Wanted: the inner seal of a slit air cylinder, 2,000 a year. It closes a slit along a 650 mm barrel of 40 mm bore, and a passing carriage pulls it down out of the slit and lets it return.

Sizes are from the bore's axis (height) and the slit's centre (y):

- Slit flanks at y ±3.5, from height 21.2 to 22.6; above that they open at 45°.
- Flat steps at height 21.2, out to y ±4.9.
- Sealing seats fall outward at 34° and meet the bore at y ±7.3.
- The carriage dips the strip by 17 mm, with bends down to 60 mm radius. This adds 4 mm to its path.
- Each end is held up to 43 mm beyond the barrel.
- 8 bar from inside, which is 5.6 N per mm of slit.
- It must stay up without pressure, and stay taut up to 50 °C.

The seal must be stiff across a 7 mm slit yet bend round 60 mm thousands of times. Polyurethane of Shore 55 D does both: over its 4.7 mm height the bend strains it by about 4%. The section is constant, so it is extruded and cut.

Pressure is carried by solid teeth that reach 1.25 mm under the step on each side. The web between them is about 1.75 mm thick in its grooves, and 1.4 mm at its thinnest, beside the teeth. There 2.8 N per mm on each side shears it at 2 MPa, which is little for this polyurethane. Bending asks more: between the middles of the teeth's hold, 8.25 mm apart, 8 bar gives 6.8 N·mm per mm, or about 9 MPa in the middle of the web, where it is 2.1 mm thick. That is well below the polyurethane's strength of some 40 MPa, but it may creep when warm, so a length in its slit must still be held at 8 bar and 50 °C to see that it stays tight. Outside the teeth, lips feather to 0.05 mm where their seats meet the bore, so a round seal can run across the joint.

Two ribs enter the slit and end in barbs that reach 0.35 mm past its flanks. They hook on the 45° ledges and keep the belt up without air. The cut length is 736 mm for a 740 mm path, a stretch of 0.5% that is there to take up warm growth.

The part in CadQuery (millimetres):

```python
"""Sealing belt. x runs along the barrel from its middle; the bore's axis lies at z = 36, so the brief's heights are z - 36."""

from math import cos, radians, sin, sqrt, tan
import cadquery as cq

BORE = 40
LENGTH = 740
AXIS_Z = 36
HEAD_L = 45
TUBE_END = LENGTH / 2 - HEAD_L
SLIT_HALF = 3.5
SLIT_FOOT = 21.2
SEAT_EDGE, SEAT_ANGLE, SEAT_IN = 7.3, 34, 5  # the lip seat leaves the bore at y = SEAT_EDGE and rises inward to SEAT_IN
SEAT_FOOT = sqrt((BORE / 2) ** 2 - SEAT_EDGE**2)
TOOTH_STEP = SEAT_IN - 0.1
LATCH_Z = 22.6


def lip_seat(y, into=0):
    """The point (y, height over the axis) of the lip seat, or so far into it."""
    return y, SEAT_FOOT + (SEAT_EDGE - y) * tan(radians(SEAT_ANGLE)) + into


TOE_R, FLANK = 60, 1  # radius at the foot of an arch, and the straight above it
BELT_GRIP, BELT_STRETCH = 43, 0.005  # clamped this taut, the belt stays tight 35 K above the room
BELT_ARCH = AXIS_Z + BORE / 2, -17, 20  # a strip's level, and how far (negative is down) and how steeply the carriage bends it away
BELT_WEB, FEATHER, BEAD, BARB, RIB_OUT, RIB_IN, RIB_TOP = 22.1, 0.05, 0.1, 0.35, 3.4, 2.9, 23.35
TOOTH_PLAY, RIB_FOOT = 0.15, 21.6  # beside each tooth, and the floor of the groove that lets a rib spring
BELT = [lip_seat(SEAT_EDGE), lip_seat(SEAT_EDGE, FEATHER), lip_seat(5.9, FEATHER), lip_seat(5.6, BEAD), lip_seat(5.3, -BEAD),
        lip_seat(SEAT_IN - TOOTH_PLAY, -TOOTH_PLAY), (TOOTH_STEP - TOOTH_PLAY, SLIT_FOOT - 0.05), (RIB_OUT, SLIT_FOOT - 0.05), (RIB_OUT, LATCH_Z - 0.15),
        (SLIT_HALF + BARB, LATCH_Z + BARB - 0.05), (SLIT_HALF + BARB, LATCH_Z + BARB + 0.05), (RIB_OUT, RIB_TOP), (RIB_IN + 0.1, RIB_TOP),
        (RIB_IN, RIB_FOOT + 0.1), (2.8, RIB_FOOT), (2.5, RIB_FOOT), (2.2, BELT_WEB)]


def both_sides(half):
    """A half outline followed by its mirror image."""
    return [*half, *[(-p[0], *p[1:]) for p in reversed(half)]]


def crown_radius(arch):
    _, rise, angle = arch
    a = radians(angle)
    return (abs(rise) - FLANK * sin(a)) / (1 - cos(a)) - TOE_R


def toe_x(arch):
    """Where a strip leaves its level."""
    _, _, angle = arch
    a = radians(angle)
    return (crown_radius(arch) + TOE_R) * sin(a) + FLANK * cos(a)


def cut_length(arch, grip, stretch=0):
    """Length of a strip that, so stretched, passes the carriage and reaches so far beyond each end of the barrel."""
    _, _, angle = arch
    level = TUBE_END + grip - toe_x(arch)
    bend = (crown_radius(arch) + TOE_R) * radians(angle) + FLANK
    return round(2 * (level + bend) / (1 + stretch))


# Drawn straight, as extruded; fitted, it dips through the carriage along BELT_ARCH, wherever that stands
outline = [(y, AXIS_Z + h) for y, h in both_sides(BELT)]
belt = (
    cq.Workplane("YZ")
    .polyline(outline)
    .threePointArc((0, BELT_ARCH[0]), outline[0])
    .close()
    .extrude(cut_length(BELT_ARCH, BELT_GRIP, BELT_STRETCH) / 2, both=True)
)

result = belt
```
